A toy robot's sealed battery unit, 36 g in all, needs a floor that closes it for good and carries it on the chassis; the origin is the middle of the unit in the mounting plane, with y along it and z up. Rivets for 4 mm holes, in members 3 mm thick, hold it at x ±12, y -15.5 and at x ±6, y 26.5; each sinks a 4.8 mm flange 0.7 mm deep into one outer face of the stack, and its barbs catch in a recess as deep in the other. Other rivet heads, 4.8 mm wide, stand 1.3 mm above the plane beneath it, at x ±6 and y -21.5, -9.5, 2.5 and 14.5. On top, at z 3, stand a pouch cell, between x -7.4 and 2.6, and a charger board 1 mm thick and 43.4 mm long, between x 4.1 and 5.1, under a polycarbonate hood of 19 x 47 mm with 1.2 mm walls, which is open at the +x, +y corner for a USB inlet whose lower edge is at z 6.5. Children must not be able to open it, and 20,000 are made a year.

The floor has to clear the rivet heads, yet sit on the mounting plane at its rivets. So it is a 1.6 mm plate with its underside at z 1.4, and only two ears and an end tab reach down to the plane at the full 3 mm.

Polycarbonate matches the hood, which allows an ultrasonic weld: no screws for a child to undo. A rebate 0.6 mm deep runs round the edge. It locates the hood's wall and gives it a ledge to melt on.

Two pairs of ribs, 1.5 mm high, hold the board's lower edge with 0.1 mm of play on each side. Their sides taper 3 degrees, which helps the board in. At the open corner a post rises to z 6.0 and closes the gap below the USB inlet.

The piece is injection moulded and parts at its upper face.

The model, in CadQuery:

```python
"""Battery base. A flat floor that stands on two ears and a tab, clear of the rivet heads below."""

import math
import cadquery as cq

PITCH = 6
PLATE = 3
HOLE = 4
RECESS, RECESS_DEPTH = 4.9, 0.7  # the recess is a little small, so that its rim fills
DRAFT = 0.6
SHUT_OFF = 3
SHUT_SLOPE = math.tan(math.radians(SHUT_OFF))
FIT = 0.05
LEAD_IN = 0.3
PORT_PLAY = 0.25
USB_W, USB_H = 7.9, 2.9  # USB Micro-B
PACK_Y, PACK_W, PACK_L, PACK_WALL, PACK_R, PACK_FLOOR = 54.5, 19, 47, 1.2, 1.8, 1.6
PACK_EAR_Y, PACK_TAB_Y = 39, 81
REBATE = 0.6
FLASH_TRAP = 0.2
DIRECTOR_H = 0.3
CHARGER_X = 4.1
CHARGER_T = 1
PACK_USB_Z = 10.5
RIB_T = 1.3
RIB_H = 1.5
RIB_L = 5
RIB_Y = 12
RIB_LEAD = 3
SIDES = (1, -1)


def level(z):
    return cq.Workplane("XY", origin=(0, 0, z))


def rivet_hole():
    """The room of one rivet hole in a plate that lies from z = 0 to PLATE."""
    hole = level(0).circle(HOLE / 2).extrude(PLATE)
    for z in (0, PLATE - RECESS_DEPTH):
        hole = hole.union(level(z).circle(RECESS / 2).extrude(RECESS_DEPTH))
    return hole


PACK_EARS = [(s * 2 * PITCH, PACK_EAR_Y - PACK_Y) for s in SIDES]
PACK_TABS = [(s * PITCH, PACK_TAB_Y - PACK_Y) for s in SIDES]
PACK_USB_X = CHARGER_X + CHARGER_T + USB_H / 2
USB_NOTCH = cq.Vector(PACK_USB_X - (USB_H + PORT_PLAY) / 2, PACK_L / 2 - PACK_R, PACK_USB_Z + USB_W / 2 + PORT_PLAY + DIRECTOR_H)  # its inner, upper corner
USB_POST_TOP = PACK_USB_Z - USB_W / 2 - PORT_PLAY - LEAD_IN


def charger_ribs():
    """Two pairs of ribs that hold an edge of the board."""
    return (
        level(PLATE)
        .pushPoints([(CHARGER_X + CHARGER_T / 2 + t * (CHARGER_T / 2 + 2 * FIT + RIB_T / 2), s * RIB_Y) for s in SIDES for t in SIDES])
        .rect(RIB_T, RIB_L)
        .extrude(RIB_H, taper=RIB_LEAD)
    )


def pack_block(z, height, inset=0):
    return (
        level(z)
        .rect(PACK_W - 2 * inset, PACK_L - 2 * inset)
        .extrude(height)
        .edges("|Z")
        .fillet(PACK_R - inset)
    )


def weld_rebate():
    """A step round the floor that locates the hood, on whose ledge the hood's energy director melts."""
    return pack_block(PLATE - REBATE, REBATE, -FLASH_TRAP).cut(
        pack_block(PLATE - REBATE, REBATE, PACK_WALL + FIT)
    )


def usb_post():
    """A post that closes the hood's notch under the USB inlet."""
    flare = (USB_NOTCH.z - USB_POST_TOP) * SHUT_SLOPE - PORT_PLAY
    x, y = USB_NOTCH.x - flare, USB_NOTCH.y - flare
    inset = PACK_WALL + 2 * FIT
    inner_r = PACK_R - inset
    outer_x, outer_y = PACK_W / 2, PACK_L / 2
    inner_x, inner_y = outer_x - inset, outer_y - inset
    return (
        level(PLATE - REBATE)
        .moveTo(x, inner_y)
        .lineTo(inner_x - inner_r, inner_y)
        .tangentArcPoint((inner_r, -inner_r))
        .lineTo(inner_x, y)
        .lineTo(outer_x, y)
        .lineTo(outer_x, outer_y - PACK_R)
        .tangentArcPoint((-PACK_R, PACK_R))
        .lineTo(x, outer_y)
        .close()
        .extrude(USB_POST_TOP - PLATE + REBATE, taper=DRAFT)
    )


ears = (
    level(0)
    .center(0, PACK_EARS[0][1])
    .slot2D(5 * PITCH, PITCH)
    .extrude(PLATE)
    .cut(
        level(0)
        .center(0, PACK_EARS[0][1])
        .rect(PACK_W - 4 * PACK_WALL, PITCH)
        .extrude(PLATE)
    )
)
tab = (
    level(0)
    .center(0, PACK_TABS[0][1] - PACK_R / 2)
    .rect(3 * PITCH, PITCH + PACK_R)
    .extrude(PLATE)
    .edges("|Z")
    .fillet(PACK_R)
)

part = pack_block(PLATE - PACK_FLOOR, PACK_FLOOR).union(ears).union(tab)
for x, y in [*PACK_EARS, *PACK_TABS, (0, PACK_TABS[0][1])]:
    part = part.cut(rivet_hole().translate((x, y, 0)))
part = part.cut(weld_rebate()).union(charger_ribs()).union(usb_post())

result = part
```
